Mounting plate for a cart's control box, wired on the bench, then lowered in. 20 a year; 6 kg of units, five of them servo drives that give off heat.

Datum: middle of the four M8 mounts at (±250, ±157), mm. The box's opening is 676 × 362, centred on (0, 2). The plate rests on spacers 9 high.

Each unit has two M4 screws, 5 mm below its foot, at x and y ± half pitch:
- drives: x −90, −30, 30, 90, 150; −92±61
- controller: −160; 83±51
- relay: −195; −92±53.5
- converter: −140; −92±61
- contactors: 215; 33±31 and 140; 21±31
- precharge: 215; 118±36
- tilt switch: −240; −17±26
- fuses: 290; 33±36, 270; −82±51 and 20; 21±36
- minus bar: 70; 21±36
- radio: 150; 113±41
- heater: −290; 3±41

Circuit board: M3 pillars at x −78, 12, 102, y 83 and 153.

The lead that bonds the cart's lift carriage, 6 thick, ends on top of the plate at (215, −87).

The plate goes in with everything wired on it, so the opening decides its outline: 650 by 356 mm with 10 mm corners passes with 13 mm at the ends and 3 mm at the sides.

I use 5 mm aluminium sheet, 5052. The screws reach 5 mm below each unit's foot, so the plate takes all of their thread, seven turns of M4, and no nuts are needed underneath where nobody could reach them. Aluminium also spreads the drives' heat, and it stays bare, so no paint lies between them.

Laser cutting gives the outline; the 36 M4 holes, six M3 and one M5 are drilled in a jig and tapped. Four 9 mm holes take the mounts' screws, which go in from above once the plate is down. The M5 hole, at (215, −87), takes a screw through the bonding lead's ring lug; without it nothing would fasten the lead, and the lift carriage wouldn't be bonded to the plate. There are no folded edges: with four mounts 500 by 314 mm apart and 6 kg on top, a flat plate is stiff enough and every edge stays free for cables.

The part in OpenSCAD (millimetres):

```openscad
// Panel. The brief's datum lies at (0, 217) here, and the plate's underside at z = 0.

$fn = 96;
eps = 0.01;

SIDES = [1, -1];  // right, left
CLEAR_8 = 9;  // clearance hole for M8, ISO 273
BOX_X = 350;
BOX_Y = [26, 412];
BOX_FEET = [for (s = SIDES) for (y = [60, 374]) [s * 250, y]];
PANEL_T = 5;
BOARD_AT = [12, 335];
BOARD_HOLES = [for (u = [-90, 0, 90]) for (v = [-35, 35]) [u, v]];
BOND_AT = [215, 130];  // tapped M5, for the ring lug of the carriage's bonding lead
UNITS = [  // size and places on the panel
    ["Servo drive", [34, 110, 140], [for (x = [-90, -30, 30, 90, 150]) [x, 125]]],
    ["Controller", [130, 90, 80], [[-160, 300]]],
    ["Safety relay", [45, 95, 110], [[-195, 125]]],
    ["Converter", [40, 110, 100], [[-140, 125]]],
    ["Contactor", [50, 50, 70], [[215, 250], [140, 238]]],
    ["Precharge", [30, 60, 40], [[215, 335]]],
    ["Tilt switch", [30, 40, 20], [[-240, 200]]],
    ["Main fuse", [26, 60, 30], [[290, 250]]],
    ["Branch fuses", [50, 90, 35], [[270, 135]]],
    ["Control fuse", [18, 60, 50], [[20, 238]]],
    ["Minus bar", [36, 60, 40], [[70, 238]]],
    ["Radio", [60, 70, 28], [[150, 330]]],
    ["Heater", [50, 70, 50], [[-290, 220]]],
];

function unit_feet(size, at) = [for (s = SIDES) [at[0], at[1] + s * (size[1] / 2 + 6)]];

UNIT_SCREWS = [for (unit = UNITS) for (at = unit[2]) for (spot = unit_feet(unit[1], at)) spot];
PILLARS = [for (h = BOARD_HOLES) BOARD_AT + h];

module patch(u0, u1, v0, v1, r) {
    translate([u0 + r, v0 + r])
        offset(r = r)
            square([u1 - u0 - 2 * r, v1 - v0 - 2 * r]);
}

module holes(d, spots) {
    for (spot = spots)
        translate([spot[0], spot[1], -eps])
            cylinder(d = d, h = PANEL_T + 2 * eps);
}

difference() {
    linear_extrude(height = PANEL_T)
        patch(-BOX_X + 25, BOX_X - 25, BOX_Y[0] + 15, BOX_Y[1] - 15, 10);
    holes(CLEAR_8, BOX_FEET);
    holes(4, UNIT_SCREWS);
    holes(3, PILLARS);
    holes(5, [BOND_AT]);
}
```
